Four ultrasonic sensors look forward from beneath the robot's tray. They and their electronics need a housing, 120 a year, that hangs from the tray's support plate. Measure down from the plate's underside, and fore and aft from its two posts.

- Posts: 10 mm across, 89 mm long, 165 mm to each side of the middle, tapped M4 at the lower end.
- Sensors: 39 mm down, 86 mm apart, faces about 89 mm ahead of the posts. They snap into 20 mm holes in a wall of up to 3.1 mm and reach 22 mm back.
- Electronics: 90 x 44 x 20 mm, centred between the posts.
- A 3.5 mm lead arrives from behind, 5 mm down and 140 mm to the robot's right, already plugged in when the housing goes on.
- Arm tubes, 20 mm thick, run fore and aft on both sides, 416 mm between centres and 10 mm down.
- The plate is 436 mm wide here, and reaches from 90 mm ahead of the posts to at least 36 mm behind them.

Soup may drip past the tray. Staff should reach the electronics from below.

An open-topped pan under the plate needs no lid: the plate covers it, and two screws from below let it down. I vacuum form it in ABS, since one simple tool covers 120 a year, and paint isn't needed.

The 3 mm wall suits the sensors' snaps. It takes 8 mm sheet: the pan has some 135,000 mm2 of skin and its mouth only 49,000 mm2, so the sheet thins to 36%, or 2.9 mm on average. A hollow tool keeps the outside true, and a plug that pushes the sheet down evens out the wall. Where it still exceeds 3.1 mm at a sensor's hole, it is faced down from inside.

The pan's floor is 383 x 115 mm, and the sides widen upward by 3 degrees so that it leaves the tool. At 91 mm high it stops 1 mm short of the plate. There it is about 392 mm wide, and it passes the arm tubes with some 2 mm on each side.

Four 20 mm holes at 86 mm pitch stand square to the front wall, so the draft turns the sensors down by only 3 degrees. Two 4.5 mm holes in the floor meet the posts.

The plate doesn't keep all soup out. It reaches only 0.7 mm past the rim in front and at the two back corners, so a drop on its edge can enter by the 1 mm gap, and with no drain soup would gather round the electronics. So the floor has four 8 mm drain holes, one in each corner, centred 15 mm in from its edges and some 10 mm clear of the posts. As the floor is level, a film of 2 or 3 mm can stay on it until it is wiped out.

The lead is plugged in first, so a closed hole wouldn't do. A 10 mm hole in the back wall, centred 3 mm under the rim, breaks out as a notch, and the box rises round the lead.

CAD program (FreeCAD, mm):

```python
"""Sensor box.

The origin is the middle of the floor's underside, 92 mm under the plate and 27 mm ahead of the posts.
z points up, x to the robot's left and -y ahead. The constants give heights above the ground and places on the robot.
"""

import math
import FreeCAD as App
import Part
from FreeCAD import Vector

FORE = (0, -1, 0)
AFT = (0, 1, 0)
SIDES = (1, -1)
CLEAR = {3: 3.4, 4: 4.5, 5: 5.5, 6: 6.6}  # ISO 273 clearance holes
WALL = 3


def polar(radius, angle):
    return radius * math.cos(math.radians(angle)), radius * math.sin(math.radians(angle))


TRAY_Z = 901
BOX, BOX_Y, BOX_Z, BOX_R, BOX_DRAFT, PAN_EDGE_R = (383, 115), -283, 805, 9, 3, 6
SONAR_Z = 858
SONAR_PITCH = 86
SONAR_D = 20
SONARS = [(k - 1.5) * SONAR_PITCH for k in range(4)]
CRADLE_T = 4
CRADLE_Z = TRAY_Z - CRADLE_T
BOX_H = CRADLE_Z - BOX_Z - 1
BOX_POSTS = [(s * 165, -256) for s in SIDES]
NOTCH_X = -140
NOTCH_D = 10
NOTCH_DROP = 3
DRAIN_D = 8
DRAIN_IN = 15  # from the floor's edges
DRAINS = [(sx * (BOX[0] / 2 - DRAIN_IN), sy * (BOX[1] / 2 - DRAIN_IN)) for sx in SIDES for sy in SIDES]


def rounded_rectangle(length, width, radius, z):
    """A wire around the z axis at height z."""
    x, y = length / 2 - radius, width / 2 - radius
    centres = [(x, y), (-x, y), (-x, -y), (x, -y)]
    arcs = [Part.makeCircle(radius, Vector(cx, cy, z), Vector(0, 0, 1), 90 * k, 90 * k + 90)
            for k, (cx, cy) in enumerate(centres)]
    edges = []
    for k, arc in enumerate(arcs):
        edges += [Part.makeLine(arcs[k - 1].Vertexes[-1].Point, arc.Vertexes[0].Point), arc]
    return Part.Wire(edges)


def drafted(size, radius, height, draft, edge, depth=0):
    """A block that widens from its rounded floor; with depth, the room inside a wall so thick."""
    wires = []
    for z in (depth, height + depth):
        grow = z * math.tan(math.radians(draft)) - depth / math.cos(math.radians(draft))
        wires.append(rounded_rectangle(size[0] + 2 * grow, size[1] + 2 * grow, radius + grow, z))
    block = Part.makeLoft(wires, True, True)
    floor_edges = [e for e in block.Edges if e.CenterOfMass.z < depth + 0.01]
    return block.makeFillet(edge - depth, floor_edges)


def box_body(depth=0, height=BOX_H):
    return drafted(BOX, BOX_R, height, BOX_DRAFT, PAN_EDGE_R, depth)


def on_box(way, along, z):
    """The point on the outside of the box's wall that looks that way, and the wall's normal there."""
    half = (BOX[0] if way[0] else BOX[1]) / 2 + (z - BOX_Z) * math.tan(math.radians(BOX_DRAFT))
    c, s = polar(1, BOX_DRAFT)
    point = Vector(way[0] * half if way[0] else along, along if way[0] else way[1] * half, z - BOX_Z)
    return point, Vector(way[0] * c, way[1] * c, -s)


def wall_hole(diameter, place):
    point, normal = place
    return Part.makeCylinder(diameter / 2, 4 * WALL, point - normal * (2 * WALL), normal)


def floor_hole(diameter, x, y):
    return Part.makeCylinder(diameter / 2, 3 * WALL, Vector(x, y, -WALL))


NOTCH_Z = BOX_Z + BOX_H - NOTCH_DROP
BOX_NOTCH = on_box(AFT, NOTCH_X, NOTCH_Z)  # open to the rim, so that the box rises round its plugged lead

part = box_body().cut(box_body(WALL))
holes = [wall_hole(SONAR_D, on_box(FORE, x, SONAR_Z)) for x in SONARS]
holes.append(wall_hole(NOTCH_D, BOX_NOTCH))
holes += [floor_hole(CLEAR[4], x, y - BOX_Y) for x, y in BOX_POSTS]
holes += [floor_hole(DRAIN_D, x, y) for x, y in DRAINS]  # for soup that gets in under the plate
for hole in holes:
    part = part.cut(hole)

result = part
Part.show(result)
```
